A small spring is wanted to help an air piston break its magnets off a steel plate. It lies under the piston, round a 17 mm hub with an R2 root, between a flat 26 mm boss above and a loose steel ring below, 26.2 mm outside and 17.3 mm inside. The free gap between the two is 3.0 mm, and it closes to 2.4 mm as the piston reaches its metal stop. The surrounding bore is 26.6 mm. At 2.4 mm the spring should push with about 85 N. It must stay under 200 N at any tolerance, or it lifts the piston when the air is off. It works at every cycle, in greasy air from 5 to 70 degrees C. The yearly need is 1,500.

About 85 N over 0.6 mm in a 3 mm gap suits a rubber ring; coil springs would need pockets that the boss hasn't got. NBR stands the grease. At 40 Shore A, a ring 23.5 x 18 mm has 179 mm² and is squeezed by 20%, which I estimate at 85 N when greased. That has to be measured, as dry faces would stiffen it. A hard grade would push far more and could lift the piston without air.

Rubber doesn't shrink, it bulges. Its 538 mm³ must find room in 789 mm³ between hub and bore at 2.4 mm, less a little for the hub's root. So the rubber has room, but the outside comes close to the bore: between greased faces the whole ring widens by 1/√0.8, from 23.5 to about 26.3 mm, which leaves some 0.16 mm a side in 26.6 mm. A ring that is cut large or sits off centre may touch there, and then bulges inward, where the hub leaves it room.

The 18 mm hole stretches slightly onto the hub's root, which centres the ring. With flat faces and plain edges it is cut from 3 mm sheet on a steel-rule die, and needs no mould.

The model, in build123d:

```python
"""Bumper. Squeezed all round between the piston's boss and the seat ring, just before the piston meets the hard stop."""

from build123d import *

BUMPER_D = 23.5
BUMPER_T = 3
BUMPER_BORE = 18  # stretched onto the hub's root, which centres it
outer = BUMPER_D
inner = BUMPER_BORE
height = BUMPER_T

with BuildPart() as ring:
    with BuildSketch():
        Circle(outer / 2)
        Circle(inner / 2, mode=Mode.SUBTRACT)
    extrude(amount=height)

result = ring.part
```
